This cover closes the latch side of a wafer pod's door; places run from the door's centre, depths inward from its outer face. It fills a 361.8 x 303.8 recess, 2.5 deep, over 8 mm sockets, 5 deep, at (±81, ±45), (±111, ±45), (±147, ±45) and (±81, ±128), and edge catches with undersides at 11.4, at x ±25 and ±93, y ±39 and ±93, and the corners; port keys enter at (±129, 0) through 5.3 x 14 and pull 20 N each, and 9 mm pins enter at (70, 105) and (−70, −105). Round each key a 26 mm cam hub ends at 2.7 and its disc at 4; arms 16 wide slide at 7.2 above and below, with 3 mm studs 10 either side, centred 148.8 up or down and 8.8 deep, which must sink 2.4 as the arms retract 9; 20,000 are needed yearly.

The keys pull on this piece, so it has to hold best round them. I mould a 2.5 plate in dissipative polycarbonate with sixteen 8.1 posts that press into the 8 mm sockets, four of them round each key. Twenty snap hooks hold the edge: each bends 0.5 over a length of 9, strain 1.5 × 1.25 × 0.5 / 9² = 1.2%.

- One pin hole is round, 9.5 across. The other is 3 longer along the diagonal, so that errors in pin spacing cannot jam. Both are blind, 12 deep.
- Collars bored 26.4 centre the cam hubs.
- Tongues keep the arms down, and ramps press their studs inward as they retract.
- Notches in the edge let the tool form the barbs without slides.

The plate gives a little under a key's pull. That is the price of its thinness, and is to be tested.

The model, in CadQuery:

```python
"""Door cover. z runs outward and the door's outer face is at z = 20, so a depth in from that face is 20 - z."""

from math import atan2, degrees, tan
import cadquery as cq

DRAFT = 1
PLAY = 0.2
SIDES = (-1, 1)
UP = (0, 0, 1)
DOOR_W, DOOR_H, DOOR_T, DOOR_R = 365, 307, 20, 20
KEY_X = 129
KEYS = [(i * KEY_X, 0) for i in SIDES]
KEY_SLOT = (5.3, 14)
REGISTER, REGISTER_D, REGISTER_DEPTH = (70, 105), 9.5, 12
FLOOR = 4.2
COVER_T = 2.5
COVER_Z = DOOR_T - COVER_T
RIM = 1.6
HOOK_W, HOOK_Z, CATCH_IN, HOOKS_X, HOOKS_Y = 10, 8.5, 4.2, (-93, -25, 25, 93), (-93, -39, 39, 93)
DOOR_RIBS = (56, 81)  # upright
CAM_Z = 13
CAM_T = 3
HUB_D = 26
THROW = 9
ARM_W, ARM_T, ARM_Z, GUIDE_Y = 16, 3.2, 9.6, (45, 128)
GUIDES = [(i * KEY_X, j * y) for i in SIDES for j in SIDES for y in GUIDE_Y]
RIDER_D, RIDER_L, RIDER_Y, RIDER_Z = 3, 4, 148.8, ARM_Z + ARM_T / 2  # two studs behind each tip ride in a track between housing and cover
TRACK_RISE, TRACK_RUN, TRACK_LAND = 2.4, 4, 1
TRACKS = [cq.Location((i * KEY_X, 0, 0), UP, a) * cq.Location((s * (ARM_W + RIDER_L) / 2, 0, 0))
          for i in SIDES for a in (0, 180) for s in SIDES]
TIES = [(i * x, j * y) for i in SIDES for j in SIDES
        for x, y in ((KEY_X - 18, GUIDE_Y[0]), (KEY_X + 18, GUIDE_Y[0]), (DOOR_RIBS[1], GUIDE_Y[0]), (DOOR_RIBS[1], GUIDE_Y[1]))]
TIE_D, TIE_L, TIE_FIT = 8, 5, 0.1  # the cover's press-fit posts: four round each cam take the key's pull, the rest stiffen the door
HOOKS = ([cq.Location((x, s * DOOR_H / 2, 0), UP, -90 * s) for s in SIDES for x in HOOKS_X]
         + [cq.Location((s * DOOR_W / 2, y, 0), UP, 90 + 90 * s) for s in SIDES for y in HOOKS_Y]
         + [cq.Location((i * (DOOR_W / 2 - DOOR_R), j * (DOOR_H / 2 - DOOR_R), 0), UP, degrees(atan2(-j, -i)))
            * cq.Location((-DOOR_R, 0, 0)) for i in SIDES for j in SIDES])


def post(places, d, z0, z1, draft=DRAFT):
    """A round boss or cored hole, d across at z0."""
    return cq.Workplane(origin=(0, 0, z0)).pushPoints(places).circle(d / 2).extrude(z1 - z0, taper=draft)


def pad(places, length, width, z0, z1, draft=DRAFT):
    """A rib, pad or pocket, length by width at z0."""
    return cq.Workplane(origin=(0, 0, z0)).pushPoints(places).rect(length, width).extrude(z1 - z0, taper=draft)


def prism(plane, corners, width):
    """A polygon on a plane, extruded evenly to both sides."""
    return cq.Workplane(plane).workplane(offset=-width / 2).polyline(corners).close().extrude(width)


def placed(feature, places):
    """Copies of a feature at each of the places."""
    shape = feature.val()
    return cq.Workplane().pushPoints(places).eachpoint(lambda place: shape.moved(place))


def door_layer(inset, z0, z1):
    """The door's outline, set in from its edge."""
    outline = cq.Sketch().rect(DOOR_W - 2 * inset, DOOR_H - 2 * inset).vertices().fillet(DOOR_R - inset)
    return cq.Workplane(origin=(0, 0, z0)).placeSketch(outline).extrude(z1 - z0, taper=DRAFT)


def under_track(lift):
    """Outline of what lies under the path of a latch arm's studs, offset by lift: a level run, a ramp and a land."""
    crest, z = RIDER_Y - TRACK_LAND - lift * tan(atan2(TRACK_RISE, TRACK_RUN) / 2), RIDER_Z + lift
    start, end = GUIDE_Y[1] + 1, DOOR_H / 2 - RIM
    return [(start, FLOOR), (end, FLOOR), (end, z), (crest, z), (crest - TRACK_RUN, z - TRACK_RISE), (start, z - TRACK_RISE)]


leg, barb = CATCH_IN + 0.3, CATCH_IN - 0.5
diagonal = degrees(atan2(REGISTER[1], REGISTER[0]))
cover = door_layer(RIM + PLAY, COVER_Z, DOOR_T)

# ramps that lower the tips before they leave their pockets
ramp = (pad([(0, RIDER_Y - THROW / 2)], 1.6, THROW + 3, COVER_Z, ARM_Z)
        .cut(prism("YZ", under_track(RIDER_D / 2 + PLAY), RIDER_L)))
cover = cover.union(placed(ramp, TRACKS))

cover = (cover
         .union(post(TIES, TIE_D + TIE_FIT, COVER_Z, COVER_Z - TIE_L + 1, draft=0))
         .union(post(TIES, TIE_D + TIE_FIT, COVER_Z - TIE_L + 1, COVER_Z - TIE_L, draft=15))
         .cut(post(TIES, TIE_D - 2.5, COVER_Z - TIE_L, COVER_Z)))

hook = prism("XZ", [(leg, COVER_Z), (leg - 0.1, HOOK_Z), (barb, HOOK_Z), (barb, HOOK_Z - 0.3), (leg + 0.1, HOOK_Z - 1.8),
                    (leg + 1.1, HOOK_Z - 1.8), (leg + 1.25, COVER_Z)], HOOK_W - 2)
cover = (cover
         .cut(pad(HOOKS, 2 * leg, HOOK_W + 1, COVER_Z, DOOR_T, draft=0))
         .union(placed(hook, HOOKS)))

# key slots, and collars round the cams' hubs
cover = (cover
         .union(post(KEYS, HUB_D + 4, COVER_Z, CAM_Z + CAM_T + PLAY))
         .cut(post(KEYS, HUB_D + 2 * PLAY, CAM_Z + CAM_T, COVER_Z))
         .cut(pad(KEYS, *KEY_SLOT, COVER_Z, DOOR_T, draft=0)))


def socket(s, slot, d, z0, z1, draft=DRAFT):
    """A slot-shaped boss or hole for a registration pin, d wide at z0."""
    return (cq.Workplane(origin=(s * REGISTER[0], s * REGISTER[1], z0))
            .slot2D(slot + d, d, diagonal).extrude(z1 - z0, taper=draft))


for s, slot in ((1, 0.1), (-1, 3)):  # blind hole and slot for the 9 mm registration pins
    cover = (cover
             .union(socket(s, slot, REGISTER_D + 4, COVER_Z, DOOR_T - REGISTER_DEPTH - 2))
             .cut(socket(s, slot, REGISTER_D, DOOR_T, DOOR_T - REGISTER_DEPTH))
             .cut(socket(s, slot, REGISTER_D + 2.5, DOOR_T, DOOR_T - 1.5, draft=45)))

# tongues that keep the arms down
cover = cover.union(pad(GUIDES, ARM_W - 2, 1.6, COVER_Z, ARM_Z + ARM_T + PLAY))

result = cover
```
